Patients with weak hands operate a therapy trainer from a small hand control. It rests in a pocket on a tilting metal holder, and they lift it out and drop it back with one hand. Design the pocket.

Datum: the holder's flat front face is z 0; y runs up it from the tilt hinge.
- Holder: face from y 14 to 137, 44 mm wide at the bottom and about 60 near the top, with M3 threads at (x, y) = (0, 108), (14, 48) and (-14, 48).
- Control: 30 mm thick, 58 mm wide at y 2, widening evenly to 78 mm at y 112, then straight up to y 198. It is widest at half its thickness and narrows by 3° toward back and front.
- Keys and display fill its front from y 72 upward.
- A cable plug, 13 × 10 mm, leaves its lower end.
- The holder tilts from 37° to 82° above level.

Production: 600 a year.

The control's own taper can do the holding. It widens by 10 mm on each side over 110 mm, so a pocket with the same taper stops it by its weight alone, with no catch for weak fingers. The holder always leans back, so the control also rests against the pocket's back.

The shape is an open tray, vacuum-formed from 3 mm ABS. Its side walls lean out by 3°, which frees it from the mould and matches the back half of the control. They rise to 30 mm in all, past the control's widest line, and leave the front open for keys and display.

Both ends are open. The lower edge lies at y 14, so the plug and its cable hang free. The sides end at y 120, while the back arches on to about y 140, close to the holder's top edge. The router cuts this edge.

Three 3.4 mm holes fit the holder's threads. They are countersunk, so that the control slides over the screw heads.

The model, in build123d:

```python
"""Control pocket."""

import functools
import math
from build123d import *

COVER_WALL = 3
CLEAR = {3: 3.4, 4: 4.5, 5: 5.5, 6: 6.6, 8: 9, 10: 11}  # clearance holes, ISO 273 medium
SINK = {3: 6.8, 4: 9, 8: 18}  # countersinks for ISO 10642
POCKET_SCREWS, POCKET_TOP, POCKET_ARCH = [(0, 108), (14, 48), (-14, 48)], 120, [(33, 130, 8), (0, 145, 48)]
CASE_OUTLINE = [(29, 2, 6), (39, 112, 200), (39, 198, 6), (-39, 198, 6), (-39, 112, 200), (-29, 2, 6)]
CASE_HALF = 15
CASE_DRAFT = 3


def polar(centre, radius, angle):
    return centre[0] + radius * math.cos(math.radians(angle)), centre[1] + radius * math.sin(math.radians(angle))


def heading(a, b):
    return math.degrees(math.atan2(b[1] - a[1], b[0] - a[0]))


def corners(points, closed):
    """Each point with its radius, and the directions in which the line arrives and leaves."""
    spots = [Vector(p[0], p[1]) for p in points]
    for k, (spot, point) in enumerate(zip(spots, points)):
        come, go = spot - spots[k - 1], spots[(k + 1) % len(spots)] - spot
        if not closed:
            come, go = go if k == 0 else come, come if k == len(spots) - 1 else go
        yield spot, point[2] if len(point) > 2 else 0, come.normalized(), go.normalized()


def line_through(points, closed=False):
    """A third figure rounds that corner."""
    edges, ends = [], []
    for spot, radius, come, go in corners(points, closed):
        half = math.radians(come.get_angle(go)) / 2
        start, end = spot - come * radius * math.tan(half), spot + go * radius * math.tan(half)
        ends.append((start, end))
        if radius:
            edges.append(Edge.make_three_point_arc(start, spot + (go - come).normalized() * radius * (1 / math.cos(half) - 1), end))
    return Wire(edges + [Edge.make_line(ends[k - 1][1], ends[k][0]) for k in range(0 if closed else 1, len(ends))])


def outline(points):
    """A face inside the points."""
    face = Face(line_through(points, True))
    return face if face.normal_at().Z > 0 else -face


def shifted(points, by, closed=False):
    """The same line, moved to its left."""
    moved = []
    for spot, radius, come, go in corners(points, closed):
        spot += Vector(-come.Y - go.Y, come.X + go.X) * (by / (1 + come.dot(go)))
        moved.append((spot.X, spot.Y, radius and radius - math.copysign(1, come.cross(go).Z) * by))
    return moved


def both_halves(half):
    return [(-p[0], *p[1:]) for p in half[::-1] if p[0]] + list(half)


@functools.cache
def pocket_body(wall):
    """The pocket follows the control's taper, which seats in it."""
    side = [polar(CASE_OUTLINE[0], -30, heading(*CASE_OUTLINE[:2])), CASE_OUTLINE[1], (CASE_OUTLINE[1][0], 160)]
    spread = COVER_WALL - wall - (CASE_HALF + COVER_WALL - wall) * math.tan(math.radians(CASE_DRAFT)) + 0.02
    with BuildPart() as body:
        extrude(Plane.XY.offset(wall) * outline(shifted(both_halves(side[::-1])[::-1], -spread, True)), 45, taper=-CASE_DRAFT)
        fillet(body.faces().sort_by(Axis.Z)[0].edges().sort_by(Axis.Y)[1:-1], 6 - wall)
    return body.part


POCKET_EDGE = both_halves([*POCKET_ARCH[::-1], (POCKET_ARCH[0][0], POCKET_TOP, 3), (60, POCKET_TOP)])[::-1]

with BuildPart() as pocket:
    add(pocket_body(0))
    add(pocket_body(COVER_WALL), mode=Mode.SUBTRACT)
    extrude(outline([(-60, 14), (60, 14), *POCKET_EDGE]), COVER_WALL + 2 * CASE_HALF - 3, mode=Mode.INTERSECT)
    with Locations(*[(*p, COVER_WALL) for p in POCKET_SCREWS]):
        CounterSinkHole(CLEAR[3] / 2, SINK[3] / 2, 2 * COVER_WALL, 90)

result = pocket.part
```
